- Carries the tyre of a driven mower wheel. Axial positions are measured from the mower's middle, in mm.
- Steel hub, to be held permanently: 162 to 176, 12 splines between radius 10 and 11.5, with a 24.6 collar, 2.5 thick, at its inner end.
- Washer under the wheel nut, clamped on the hub's outer end: 24 in diameter, 176 to 178.
- Rubber tyre, cured onto the rim: 152 to 194, seat 164 in diameter, lips over both rim edges.
- Cover on the outside: radius 78.5, its hem resting at 184. Four hooks at radius 60 need openings to snap into.
- Bearing housing on the inside: 33 in diameter, ends at 160.5.
- Torque 7 N m at peak; 111 N radially over a bump.
- Mud, water, stones.
- 120,000 a year.

The hub goes into the mould and the nylon flows round its splines, so there are no screws between them to work loose. The collar stops the rim from sliding inward. Outward, the straight splines hold it only by the nylon's shrinkage, until the wheel nut's washer is on: that reaches 2 mm over the nylon between the splines, so the nut must stay tight. At 7 N m the splines carry 7,000 / 10.75 = 651 N. Over 12 faces of 1.5 x 11.5 mm that is 3.1 MPa, low enough for wet nylon. Glass-filled PA6 also stands the heat in which the tyre is cured.

A solid disc would be heavy and sink, so a 3 mm web carries twelve radial ribs, 2.8 mm at the root, and two ring ribs on the inner side. The ring ribs pass outside the bearing housing, and the radial ones stop 2 mm short of its end. The outer ring is crowned by 0.4 mm about its middle, where the mould parts, so both halves release.

Four slots of 5 x 10.6 mm take the cover's hooks. Eight short ribs stop at 184 mm and support its hem, so a knock on the cover goes into the rim and not into the hooks.

The model, in CadQuery:

```python
"""Wheel rim."""

import math
import cadquery as cq

WALL = 3
DRAFT, SLIGHT = 1, 0.7  # on walls; on ribs and in bores
RIM_R = 82
COVER_R = 78.5
WHEEL_X = 173
TYRE_W = 42
HUB_X = (162, 176)
SPLINES, SPLINE_R, HUB_COLLAR, HUB_BOSS_D = 12, (10, 11.5), (24.6, 2.5), 28.6  # steel hub, moulded into the rim
HOOKS, HOOK_R, COVER_HEM = 4, 60, 184


def tan(degrees):
    return math.tan(math.radians(degrees))


def polar(r, degrees):
    return r * math.cos(math.radians(degrees)), r * math.sin(math.radians(degrees))


def turned(profile):
    """A profile (r, z) revolved about Z."""
    return cq.Workplane("XZ").polyline(profile).close().revolve(360, (0, 0, 0), (0, 1, 0))


def post(z0, z1, d, draft=DRAFT):
    """A round post, d across at its tip z1 and thicker toward its root z0."""
    return turned([(0, z0), (d / 2 + abs(z1 - z0) * tan(draft), z0), (d / 2, z1), (0, z1)])


def rib(r0, r1, z0, z1, t=2, draft=SLIGHT):
    """A radial rib along X from r0 to r1, t thick at its root z0."""
    length, inset = r1 - r0, abs(z1 - z0) * tan(draft)
    return (
        cq.Workplane("XY", origin=((r0 + r1) / 2, 0, z0))
        .rect(length, t)
        .workplane(offset=z1 - z0)
        .rect(length - 2 * inset, t - 2 * inset)
        .loft(ruled=True)
    )


def around(shape, count, first=0):
    return [shape.rotate((0, 0, 0), (0, 0, 1), first + 360 * k / count) for k in range(count)]


def hub_splines():
    (root, tip), pitch = SPLINE_R, 360 / SPLINES
    return [polar(r, pitch * (k + f)) for k in range(SPLINES) for r, f in ((root, -0.3), (tip, -0.2), (tip, 0.2), (root, 0.3))]


def hub_blank():
    splines = (
        cq.Workplane("XY", origin=(0, 0, HUB_X[0]))
        .polyline(hub_splines())
        .close()
        .extrude(HUB_X[1] - HUB_X[0])
        .edges("|Z")
        .fillet(0.4)
    )
    collar = cq.Workplane("XY", origin=(0, 0, HUB_X[0])).circle(HUB_COLLAR[0] / 2).extrude(HUB_COLLAR[1])
    return splines.union(collar)


def rim_body():
    inner, outer, web = WHEEL_X - TYRE_W / 2 + 2, WHEEL_X + TYRE_W / 2 - 3, HUB_X[1] - WALL
    body = turned([
        (0, web), (RIM_R - 4.2, web), (RIM_R - 3.9, inner), (RIM_R - 0.4, inner), (RIM_R, WHEEL_X),
        (RIM_R - 0.4, outer), (RIM_R - 2.9, outer), (RIM_R - 3.2, HUB_X[1]), (0, HUB_X[1]),
    ])
    body = body.union(post(web + 1, HUB_X[0], HUB_BOSS_D))
    for spoke in around(rib(7, RIM_R - 2, web + 1, HUB_X[0] + 0.5, 2.8), 12, 15):
        body = body.union(spoke)
    for r in (34, 68):
        body = body.union(turned([(r - 1.5, web + 1), (r + 1.5, web + 1), (r + 1.2, inner + 1), (r - 1.2, inner + 1)]))
    for seat in around(rib(COVER_R - 6, RIM_R - 2, web + 1, COVER_HEM, 2.2), 2 * HOOKS, 22.5):  # the cover's hem sits on these
        body = body.union(seat)
    slots = (
        cq.Workplane("XY", origin=(0, 0, web - 1))
        .polarArray(HOOK_R - 1.4, 0, 360, HOOKS)
        .rect(5, 10.6)
        .extrude(WALL + 2)
        .edges("|Z")
        .fillet(0.5)
    )
    return body.cut(slots)


result = rim_body().cut(hub_blank())
```
